A test pendulum hangs about 15 kg mm front-heavy, and this part must bring it plumb. It sits on the back of the pendulum's arm, whose face is 63.5 mm behind the swing axis, over an M6 screw level with that axis; the screw's counterbore in the arm is 11 mm wide and 6.4 mm deep. A fixed plate stands 45.9 mm to the right of the screw, and fixed tubes pass 89 mm above the swing axis, which the part must clear through 45 degrees of swing each way. Hands pass near it. The shop needs two a year, for dry indoor use.

Steel gives the moment in a thin disc, and a disc is quick to turn. At 76.2 mm diameter and 6.6 mm thick it weighs 0.236 kg. Its middle lies 66.8 mm behind the axis, so it gives 0.236 × 66.8 = 16 kg mm, close to what is asked; facing a little off the back trims it exactly.

The diameter leaves 7.8 mm to the fixed plate. The outer corner swings on a radius of √(70.1² + 38.1²) = 80 mm, inside the 89 mm to the tubes.

A pilot 10.8 mm across and 3 mm long drops into the arm's counterbore and centres the disc. A 6.6 mm hole lets the arm's own M6 position take a longer screw, so no extra thread is needed. Both rims have 0.5 mm chamfers for the hands.

The model, in FreeCAD:

```python
"""Trim weight."""

import FreeCAD as App
import Part
from FreeCAD import Vector

CLEAR = {3: 3.4, 4: 4.5, 5: 5.5, 6: 6.6, 8: 8.5}
COUNTERBORE = {4: (7.5, 4.4), 5: (9.5, 5.4), 6: (11, 6.4)}  # across, deep
LEAD_IN = 0.5
WEIGHT_D, WEIGHT_T, WEIGHT_PILOT = 76.2, 6.6, 3  # trims the pendulum plumb


def circles(part, d):
    return [e for e in part.Edges if isinstance(e.Curve, Part.Circle) and abs(e.Curve.Radius - d / 2) < 1e-4]


def rim(part, d, z):
    return [e for e in circles(part, d) if abs(e.Curve.Center.z - z) < 1e-4]


WEIGHT_PILOT_D = COUNTERBORE[6][0] - 0.2

weight = Part.makeCylinder(WEIGHT_D / 2, WEIGHT_T)
pilot = Part.makeCylinder(WEIGHT_PILOT_D / 2, WEIGHT_PILOT, Vector(0, 0, -WEIGHT_PILOT))
weight = weight.fuse(pilot).removeSplitter()
weight = weight.makeChamfer(LEAD_IN, circles(weight, WEIGHT_D) + rim(weight, WEIGHT_PILOT_D, -WEIGHT_PILOT))
hole = Part.makeCylinder(CLEAR[6] / 2, WEIGHT_T + WEIGHT_PILOT + 2, Vector(0, 0, -WEIGHT_PILOT - 1))
weight = weight.cut(hole)

result = weight
Part.show(result)
```
